Twenty of these pins a year grip model containers by round-ended roof slots of 17 × 8 mm in a 4 mm roof. With the lifting frame's underside as datum, the pin turns in a 5 mm reamed bore that runs from 5.7 mm below to 18 mm above, inside a fixed guide of 16 × 7.4 mm that fills the slot. A crank, 6 mm thick, sits on it from 18.5 to 24.5 mm above and turns it by 90 degrees. Open, it must not catch the roof; it must find a slot from 3 mm aside, and hold 133 N if a container jams. Use is indoors.

A T-headed pin meets this: it drops through the slot lengthwise and grips when turned. It is turned from 303 bar, which cuts freely and doesn't rust; then the head's outline is milled.

The head measures 14.4 × 6.2 mm, inside the guide's outline, so an open lock has no edge that can hook. Its shoulder lies 6 mm below the datum, just under the guide, and leaves the 4 mm roof 2 mm of play. Turned, its 13.4 mm flat overlaps the 8 mm slot by 2.7 mm on each side.

Below, the head tapers to a 0.8 mm tip, which enters a slot from 4 − 0.4 = 3.6 mm aside. The shank is 4.96 mm, a running fit in the bore. A 2 mm cross hole, 21.5 mm up, pins the crank. There 133 N gives 133 / (19.3 − 9.9) = 14 MPa.

The part in build123d (millimetres):

```python
"""Twistlock. Its pointed head finds the slot from 3.6 aside."""

from build123d import *

THICK = 2
LEAD = 0.5  # lead-in chamfer
LOCK_D = 5
LOCK_NECK = 6
LOCK_HEAD_H = 12
LOCK_HEAD = (14.4, 6.2)
LOCK_BLOCK = (48, 88, 16)
LOCK_TOP = THICK + LOCK_BLOCK[2]
CRANK_T = 6
CRANK_Z = LOCK_TOP + 0.5
Y = Vector(0, 1, 0)
Z = Vector(0, 0, 1)
UNDER = (Align.CENTER, Align.CENTER, Align.MAX)


def spot(point, way, along=None):
    """A place whose z axis is way, and whose x axis is along."""
    return Location(Plane(origin=point, z_dir=way, x_dir=along))


def holes(d, points, depth, way=Z):
    """Holes that start at the points, in a face that looks along way."""
    with Locations(*[spot(p, way) for p in points]):
        Cylinder(d / 2, depth, align=UNDER, mode=Mode.SUBTRACT)


def turned(points):
    """Revolves an outline of (diameter, z) about z."""
    with BuildSketch(Plane.XZ) as half:
        Polygon(*[(d / 2, z) for d, z in points], align=None)
    revolve(half.sketch, Axis.Z)


LOCK_TIP, LOCK_SHANK, LOCK_END, LOCK_PIN_Z = -LOCK_NECK - LOCK_HEAD_H, LOCK_D - 0.04, CRANK_Z + CRANK_T, CRANK_Z + CRANK_T / 2
TWISTLOCK = [(0, LOCK_TIP), (0.8, LOCK_TIP), (15, -LOCK_NECK - 2), (15, -LOCK_NECK - 0.8), (13.4, -LOCK_NECK), (LOCK_SHANK, -LOCK_NECK),
             (LOCK_SHANK, LOCK_END - LEAD), (LOCK_SHANK - 1, LOCK_END), (0, LOCK_END)]

with BuildPart() as lock:
    turned(TWISTLOCK)
    with BuildSketch(Plane.XY.offset(LOCK_TIP)):
        Circle(LOCK_HEAD[0])
        SlotOverall(*LOCK_HEAD, mode=Mode.SUBTRACT)
    extrude(amount=LOCK_HEAD_H, mode=Mode.SUBTRACT)
    holes(2, [(0, LOCK_D, LOCK_PIN_Z)], 2 * LOCK_D, Y)

result = lock.part
```
